Spray from a flooded stone-cutting table must be kept out of a service opening in a vertical steel wall, behind which are a motor plug and oil lines that a fitter reaches a few times a year. The opening is 156 mm wide and 100 mm high with 12 mm corners; from its centre, four M4 threads lie 60 mm to either side and 57 mm above and below, and a ledge projects from the wall 65.5 mm below. It carries no load apart from a knock, and we need 400 a year.

Nothing here needs stiffness or depth, so the cover is a flat piece of 1.5 mm DC01, laser-cut and painted. A folded rim would add a bending step and gain nothing.

It measures 184 x 128 mm and laps the opening by 14 mm all round. The screws run along the middle of that lap, 7 mm from the opening and 7 mm from the edge. A wider lap would strike the ledge: the lower edge is 64 mm below the centre, 1.5 mm clear.

The four 4.5 mm holes give M4 screws enough play to start by hand. Corners are rounded to 8 mm. There is no gasket; the lap sheds spray but would not hold back standing water.

CAD program (CadQuery, mm):

```python
"""Hand hole cover, upright as fitted: its back lies on the wall at x = 0, and the opening's centre is at y = 0, z = 100."""

import cadquery as cq


def both(size, middle=0):
    return (middle - size, middle + size)


CLEAR = {3: 3.4, 4: 4.5, 5: 5.5, 6: 6.6, 8: 9, 10: 11}  # ISO 273, medium
SHEET = 1.5
HAND_HOLE, HAND_HOLE_Z, HAND_LAP = (156, 100), 100, 14  # to motor plug, home switch and oil lines
HAND_SCREWS = [(y, z) for y in both(60) for z in both(HAND_HOLE[1] / 2 + HAND_LAP / 2, HAND_HOLE_Z)]


result = (
    cq.Workplane("YZ")
    .moveTo(0, HAND_HOLE_Z)
    .rect(HAND_HOLE[0] + 2 * HAND_LAP, HAND_HOLE[1] + 2 * HAND_LAP)
    .extrude(-SHEET)
    .edges("|X")
    .fillet(8)
    .pushPoints(HAND_SCREWS)
    .hole(CLEAR[4])
)
```
